Design the shaft that takes drive from a slipping clutch to one wheel of a small robot car.

Datum: top face of the last gear, z outward along the axis.
- A fixed 1.5 mm steel pin stands on the axis up to z = 9.3.
- The gear turns on this pin and can slide 0.2 mm inward. It carries an acetal sleeve that ends at z = 7.6, 6.7 mm inside, widening to 6.9. Its six 0.9 mm slits flare inward at 30°. The fingers between them may lift 0.5 mm.
- The acetal lid's inner face is at z = 8.0. Its 5.4 mm bearing bore runs to z = 10.8.
- The wheel's coupling starts at z = 11.0 and has a socket for a 4.8 mm cross axle with 1.8 mm arms, 6.8 deep. A 1.4 mm tapping screw enters 4.7 mm into the shaft's end.

The wheel load is up to 3.1 N at z = 14.2, with up to 1.6 N sideways at the floor, 32 mm from the axis. Torque is 0.05 N m, with slip at about 0.08. Knocks push the shaft in and out. 20,000 a year, greased, indoors.

Everything is on one axis, so I make one nylon piece. Nylon runs well against both the steel pin and the acetal lid.

The 3.8 mm stem is bored 1.55 mm and turns on the pin. A 5.3 mm journal turns in the lid with 0.1 mm of play. The wheel load acts 4.8 mm beyond the journal's middle, so it puts 3.1 x (1 + 4.8 / 9.4) = 4.7 N on the journal. The sideways push adds up to 1.6 x 32 / 9.4 = 5.4 N. Together that is about 10 N, still a light load for a bearing 2.8 mm long.

Six teeth, 7.85 mm over their tips and 1.2 mm high, fill the ends of the slits. Their flanks match the 30° flare, and to pass they lift the fingers by 0.5 mm.

Thrust has its own stops. Inward, the bore's floor meets the pin's tip after 0.1 mm. The stem's end stands on the gear's face and pushes the gear in with it, which uses 0.1 of the gear's 0.2 mm. Outward, a 6.6 mm collar meets the lid after 0.1 mm.

The end is a drafted cross axle with a 1.1 mm pilot 5.4 mm deep. The mould parts at the star, the widest place.

The model, in build123d:

```python
"""Output shaft. Stem, star, thrust collar, journal and cross axle. The stem runs on the output pin and the journal in the lid's nose.
Inward thrust goes from the floor of the bore into the pin's tip, outward thrust from the collar into the lid.
Here z runs from the back of the gearmotor: the brief's z = 0, the top face of the last gear, is at GEAR_TOP = 25.2."""

from math import radians, tan
from build123d import *

FINE_DRAFT = 0.6
PITCH = 8.0
LEAD_IN = 0.3
GEAR_Z = (15.45, 16.75, 18.35, 20.8)  # underside of each wheel
GEAR_FACE = (0.9, 1.2, 2.0, 4.4)
KNOCK_GAP = 0.2
GEAR_TOP = GEAR_Z[3] + GEAR_FACE[3]
OUTPUT_PIN_D = 1.5
OUTPUT_PIN_L = 25.0
OUTPUT_PIN_Z = 9.5
GEAR_PIN_PLAY = 0.05
CLUTCH_FINGERS = 6
CLUTCH_BORE = 6.7
CLUTCH_L = 7.6
CLUTCH_SLIT, CLUTCH_FLARE, CLUTCH_FLANK = 0.9, 0.35, 30.0  # the slits flare inward, at the angle of the star's teeth
STAR_D, STAR_H, STAR_LEAD, STAR_PRESS = 7.85, 1.2, 0.4, 0.02  # its teeth lift the fingers by 0.5
CLUTCH_TOP = GEAR_TOP + CLUTCH_L
STEM_D, THRUST_COLLAR_D, THRUST_COLLAR_H, SHAFT_END_PLAY = 3.8, 6.6, 0.3, 0.1
JOURNAL_D = 5.3
JOURNAL_L = 2.8
DOME_Z = CLUTCH_TOP + THRUST_COLLAR_H + SHAFT_END_PLAY
NOSE_TOP = DOME_Z + JOURNAL_L
CROSS_D = 4.8
CROSS_ARM = 1.8
CROSS_L = 6.8
CROSS_Z = NOSE_TOP + KNOCK_GAP
WHEEL_PILOT_D = 1.1
WHEEL_PILOT_L = 5.4


def lean(depth, draft=FINE_DRAFT):
    """How far a drafted wall leans over its depth."""
    return depth * tan(radians(draft))


def turned(profile):
    """A body of revolution about z through the points (radius, z)."""
    with BuildPart() as body:
        with BuildSketch(Plane.XZ):
            with BuildLine():
                Polyline(profile, close=True)
            make_face()
        revolve(axis=Axis.Z)
    return body.part


def outline(points):
    """A flat face within the points."""
    with BuildSketch() as sketch:
        with BuildLine():
            Polyline(points, close=True)
        make_face()
    face = sketch.face()
    return face if face.normal_at().Z > 0 else -face


def led_bore(d, mouth, floor):
    """The room of a bore along z, with a lead-in chamfer at its mouth."""
    inward = LEAD_IN if floor > mouth else -LEAD_IN
    return turned([(0, mouth), (d / 2 + LEAD_IN, mouth), (d / 2, mouth + inward), (d / 2, floor), (0, floor)])


def cross_axle(length, under=0.0, lead=0.0):
    """A drafted cross axle from z = 0, or its socket if under size."""
    r = (CROSS_D - under) / 2
    with BuildPart() as cross:
        with BuildSketch():
            with PolarLocations(0, 2, angular_range=180):
                Rectangle(PITCH, CROSS_ARM - under)
        extrude(amount=length, taper=FINE_DRAFT)
        tip = r - lean(length)
        add(turned([(0, 0), (r, 0), *([(tip + lean(lead), length - lead)] if lead else []), (tip - lead, length), (0, length)]), mode=Mode.INTERSECT)
    return cross.part


def clutch_flank(r, grow=0.0):
    """The point at r along +x on the flank that a slit of the clutch and a tooth of the star share."""
    return r, CLUTCH_SLIT / 2 + grow + lean(CLUTCH_BORE / 2 + CLUTCH_FLARE - r, CLUTCH_FLANK)


stem, star, collar, journal = STEM_D / 2, CLUTCH_TOP - STAR_H, CLUTCH_TOP + THRUST_COLLAR_H, JOURNAL_D / 2
disc, tip = THRUST_COLLAR_D / 2, STAR_D / 2
tooth = [clutch_flank(r, lean(CLUTCH_L - STAR_H + STAR_LEAD) + STAR_PRESS) for r in (disc - 0.3, tip)]
with BuildPart() as shaft:
    with BuildSketch(Plane.XY.offset(star)):
        with PolarLocations(0, CLUTCH_FINGERS):
            add(outline(tooth + [(x, -y) for x, y in reversed(tooth)]))
    extrude(amount=STAR_H)
    add(turned([(0, star), (disc, star), (tip + 0.02, star + STAR_LEAD), (tip + 0.02, CLUTCH_TOP), (0, CLUTCH_TOP)]), mode=Mode.INTERSECT)
    add(turned([
        (0, GEAR_TOP), (stem, GEAR_TOP), (stem + lean(star - GEAR_TOP), star - STAR_LEAD), (stem + 2 * STAR_LEAD, star), (disc, star), (disc, collar),
        (journal, collar), (journal, CROSS_Z - 0.1), (journal - 0.1, CROSS_Z), (0, CROSS_Z)]))
    with Locations((0, 0, CROSS_Z)):
        add(cross_axle(CROSS_L, lead=0.4))
    add(led_bore(OUTPUT_PIN_D + GEAR_PIN_PLAY, GEAR_TOP, OUTPUT_PIN_Z + OUTPUT_PIN_L + SHAFT_END_PLAY), mode=Mode.SUBTRACT)
    with Locations((0, 0, CROSS_Z + CROSS_L)):
        Hole(WHEEL_PILOT_D / 2, WHEEL_PILOT_L)

result = shaft.part
```
